Along the bottom of a milking stall's side wall runs a beam that stiffens the wall and guides a travelling carriage. It fits between two upright end plates 2,003 mm apart. Measured from the wall sheet's outer face and lower edge, the carriage passes 84 mm out, and the wall's lowest rib begins 82 mm up; the cow's side must stay clear. A guide strip 8 mm thick hangs from its underside, 72 to 80 mm out, and takes the carriage's rollers, one on each side. Roller or leaning cow push sideways with up to 1 kN anywhere along it. It is hosed down daily, and 2,000 are made a year.

The load is sideways, but the guide strip hangs below the beam, so a roller's push also twists it. A closed box resists both; an angle of the same size would twist. I take stock square tube in stainless 304, 80 x 80 x 3 mm, which fills the room with 4 mm left to the carriage and 2 mm to the rib.

With 1 kN at mid-length the moment is 1,000 x 2.003 / 4 = 501 N m. The section modulus, with the tube's rounded corners, is 22,300 mm³, so the stress is 22 MPa, and the beam gives by about 1 mm. The strip lies within the tube's width, its outer face in line with the tube's.

The piece needs only two square saw cuts. It has no holes, so water can't get in once the ends are welded shut.

CAD program (CadQuery, mm):

```python
"""Lower beam.

x runs outward from the cow's side, y along the wall and z up; the wall sheet's outer face is at x = 12, and its lower edge at z = 783.
"""

import cadquery as cq

FOOT = 6
COLUMN_Y = 285
BEAM = 80
WALL_X = 12
WALL_BOTTOM = 783
CABINET_Y = (2300, 3340)


def box_section(w, h, wall, length, origin):
    plane = cq.Workplane("XZ", origin=origin)
    outer = plane.rect(w, h).extrude(length).edges("|Y").fillet(1.5 * wall)
    inner = plane.rect(w - 2 * wall, h - 2 * wall).extrude(length).edges("|Y").fillet(0.5 * wall)
    return outer.cut(inner)


result = box_section(
    BEAM,
    BEAM,
    3,
    CABINET_Y[0] - COLUMN_Y - 2 * FOOT,
    (WALL_X + BEAM / 2, CABINET_Y[0] - FOOT, WALL_BOTTOM + BEAM / 2),
)
```
